Design the cover for a drone's USB-C service port; 5,000 are needed a year. The port lies behind a window 13 mm wide and 7.5 mm high, with 2 mm corners, in a plastic wall 1.5 mm thick. A 2.5 mm hole through the same wall, 16 mm to one side of the window's centre and level with it, is there to hold the cover captive. It must keep out rain in flight, come open with a fingernail, and swing far enough aside for a cable. Crews wear it out by use, so it should be cheap and easy to replace.

Everything here asks for one flexible piece, so cover, tether and stud are moulded together in TPU. The plug fills the window and reaches 2.6 mm in. Its middle is hollow, so its sides can give. Behind the wall a 0.3 mm barb on each long side holds it; the barbs are ramped both ways, so they push in and pull out, and they leave the mould without slides once its core has drawn out of the hollow and the sides can give.

Outside, a 16 x 11 mm flange laps the window by at least 1.5 mm all round. A tab at one end rises 3 mm off the wall to let a fingernail under. At the other end a tether, 4 mm wide and 0.8 mm thick, runs to a stud with a barb 0.4 mm larger in radius than its hole. The stud stays in the wall, and the cover swings round it. Its barb is square behind, 3.3 mm across over a solid 2.5 mm neck, and would tear if it were stripped from the mould, so two small slides that part on the stud's axis form it.

The part in OpenSCAD (millimetres):

```openscad
// Port cover. Plugs the USB-C window; it swings aside on a tether, whose stud stays in the wall.

$fn = 96;
eps = 0.01;

BODY_WALL = 1.5;
USB_WINDOW = [13, 7.5];
COVER_BARB = 0.3;
// the tether's stud; length and lift of the pull tab
COVER_ANCHOR = 16;
COVER_STUD = 2.5;
COVER_TAB = [6, 3];

width = USB_WINDOW[0];
height = USB_WINDOW[1];
stud = COVER_STUD / 2;
depth = BODY_WALL + 1.1;

module rounded_rectangle(x, y, radius) {
    offset(r = radius) square([x - 2 * radius, y - 2 * radius], center = true);
}

// The cover's plate, its walls leaning in by the draft angle.
module plate(x, y, radius, thickness, angle) {
    hull()
        for (i = [-1, 1], j = [-1, 1])
            translate([i * (x / 2 - radius), j * (y / 2 - radius), 0])
                cylinder(h = thickness, r1 = radius, r2 = radius - thickness * tan(angle));
}

// The pull tab, which rises off the wall.
module cover_tab() {
    root = width / 2 + 1;
    length = COVER_TAB[0];
    lift = COVER_TAB[1];
    tip = [root + length - 0.2, lift + 1.3];
    sharp = [[root - 0.3, 1.3], [root, 0], [root + length, lift]];

    rotate([90, 0, 0])
        linear_extrude(height - 1, center = true)
            hull() {
                polygon(sharp);
                // only the upper corner of the tip is round
                offset(r = 0.5) offset(delta = -0.5) polygon(concat(sharp, [tip]));
            }
}

module tether() {
    translate([-COVER_ANCHOR, -2, 0])
        cube([COVER_ANCHOR - width / 2, 4, 0.8]);
    translate([-COVER_ANCHOR, 0, 0])
        rotate_extrude()
            polygon([
                [0, 1.3], [2.8, 1.3], [3, 0], [stud, 0],
                [stud, -BODY_WALL - 0.05], [stud + 0.4, -BODY_WALL - 0.05],
                [stud - 0.3, -depth], [0, -depth]
            ]);
}

module plug() {
    translate([0, 0, -depth])
        linear_extrude(depth)
            rounded_rectangle(width, height, 2);
    // a barb on each long side, ramped both ways
    rotate([90, 0, 90])
        linear_extrude(width / 2, center = true)
            polygon([
                [height / 2, -BODY_WALL],
                [height / 2 + COVER_BARB, -(BODY_WALL + depth) / 2],
                [height / 2, -depth],
                [-height / 2, -depth],
                [-height / 2 - COVER_BARB, -(BODY_WALL + depth) / 2],
                [-height / 2, -BODY_WALL]
            ]);
}

difference() {
    union() {
        plate(width + 3, height + 3.5, 3, 1.3, 10);
        cover_tab();
        tether();
        plug();
    }
    translate([0, 0, -depth - eps])
        linear_extrude(depth + eps)
            rounded_rectangle(width - 2.4, height - 2.4, 0.8);
}
```
